A motor's cable entry is a rubber insert with two ports, and only one carries a cable. Close the other so that the housing stays IP65.

- The port is a round hole, 5.6 mm as moulded and 9.3 mm long, made to seal on a 6 mm cable. The metal window round the insert squeezes it further.
- Water jets and dust come from the front; nothing should stand proud there.
- The closure is fitted from inside, before epoxy is cast 6 mm deep against the insert's back.
- The channel behind the insert is 9 mm high, and the cable's centre lies 10 mm to the side.
- It must not creep out forward, nor be pushed in by a jet.
- Oil mist is usual round these machines. Quantity: 5,000 a year.

The port is made for a 6 mm cable, so the plug copies the cable: 6 mm in a 5.6 mm hole squeezes the rubber by 0.2 mm all round. NBR stands the oil mist.

The shank is 7.8 mm long. In a 9.3 mm port its front end stays about 1.5 mm below the surface, out of reach of fingers. A 0.3 mm chamfer there starts it into the hole from inside.

A head of 7.6 mm diameter and 1.5 mm thickness stops against the insert's back, so the plug can't come out forward. It fits the 9 mm channel, and the epoxy cast over it keeps a jet from pushing it in.

The plug is pressed in a shut mould that parts under the head. The flash line then lies on the shoulder, and the sealing surface of the shank stays smooth.

The part in CadQuery (millimetres):

```python
"""Blanking plug."""

import cadquery as cq

LEAD_IN = 0.3
PLUG_FRONT = 31.2
WINDOW_BACK = 37
EAR_T = 2
PLUG_HEAD_D = 7.6
PLUG_HEAD_T = 1.5
INSERT_BACK = WINDOW_BACK + EAR_T
CABLE_D = 6

long, r = INSERT_BACK - PLUG_FRONT, CABLE_D / 2

result = (
    cq.Workplane("XY")
    .circle(r)
    .extrude(long)
    .faces("<Z")
    .chamfer(LEAD_IN)
    .faces(">Z")
    .workplane()
    .circle(PLUG_HEAD_D / 2)
    .extrude(PLUG_HEAD_T)
)
```
